At each end of a concrete-filled ballast box, two sheet-steel walls 2 mm thick meet in an upright seam in the middle. A piece is needed to bridge that seam, in case it cracks when the box is slung. Measured up from the box's floor, it sits at 800 mm. The concrete ends at 465 mm, and the legs of a lifting eye come down to 880 mm on both sides of the seam. The end is 1,040 mm wide, but flat only over the middle 1,028 mm, where the corner bends begin. Each eye lifts 6.4 kN. The box stays outdoors. We use 120 of these a year.

The bridge has to hold on both walls well away from the seam, so a flat bar runs across almost the whole end. At 1,020 mm it stops 4 mm short of each corner bend and lies flat on the sheet from end to end.

The bar is 25 × 3 mm. Even if the eye's whole 6.4 kN pulled along it, 75 mm² would bear 85 MPa, so S235 is enough. At 3 mm it can be welded to the 2 mm wall without burning through. Its 25 mm width ends 67 mm below the legs of the lifting eye, which leaves room for both welds.

Flat bar of this size is a stock section. Two square saw cuts make the piece, with no holes or bends.

The part in CadQuery (millimetres):

```python
"""Box strap."""

import cadquery as cq

UPPER_W = 1040

w, h = 25, 3
length = UPPER_W - 20

result = cq.Workplane("XY").rect(w, h).extrude(length)
```
